Two shafts in a soldering robot each turn in a pair of 8 x 16 x 5 mm ball bearings, pushed into a shouldered bore; this part keeps a pair from coming out, and 600 are needed a year. From the bore's axis on the housing's face, there are M3 threads at 12.5 mm either side, and in one place the housing ends 17 mm out, beyond a thread. The outer rings reach from 10.6 to 16 mm diameter and everything inside turns, including a nut that is 10.5 mm across for its first 2 mm above the face and then becomes a 12 mm hexagon. The outward push is up to 60 N in work, and 185 N if the drive jams.

It may touch only the outer ring. A 13.5 mm hole leaves a lip of 1.25 mm all round on the ring and clears the turning parts by 1.45 mm. The nut's hexagon starts 2 mm up, so the plate has to be thinner than that: 1.5 mm.

The length of 33 mm just stays on the housing, and the 22 mm width leaves 4.25 mm of metal on each side of the hole. It is a flat laser-cut piece of DC01, zinc-plated.

Taken as a strip resting on its two screws, the section beside the hole sees about 73 MPa at 60 N. A jam at 185 N gives about 226 MPa, which may bend soft DC01 for good. The clamped screw heads stiffen the ends, so the true stress is lower, but this wants a jam test. A harder sheet of the same thickness would be the remedy.

The part in FreeCAD (millimetres):

```python
"""Retainer."""

import FreeCAD as App
import Part
from FreeCAD import Vector

CLEARANCE = {2: 2.4, 3: 3.4, 4: 4.5, 5: 5.5, 6: 6.6, 8: 9}
SHEET = 1.5

RETAINER_SCREW, RETAINER_BORE = 12.5, 13.5


def window(u, v, w, h, radius):
    """A sheet centred on (u, v), with rounded corners."""
    sheet = Part.makeBox(w, h, SHEET, Vector(u - w / 2, v - h / 2, 0))
    corners = [e for e in sheet.Edges if e.BoundBox.ZLength > SHEET / 2]
    return sheet.makeFillet(radius, corners)


def drill(shape, spots, d):
    """Holes of diameter d through the sheet."""
    tools = [Part.makeCylinder(d / 2, SHEET + 2, Vector(x, y, -1)) for x, y in spots]
    return shape.cut(tools)


def clear(shape, spots, m):
    return drill(shape, spots, CLEARANCE[m])


plate = window(0, 0, 2 * RETAINER_SCREW + 8, 22, 6)
plate = drill(plate, [(0, 0)], RETAINER_BORE)
plate = clear(plate, [(-RETAINER_SCREW, 0), (RETAINER_SCREW, 0)], 3)

result = plate
Part.show(result)
```
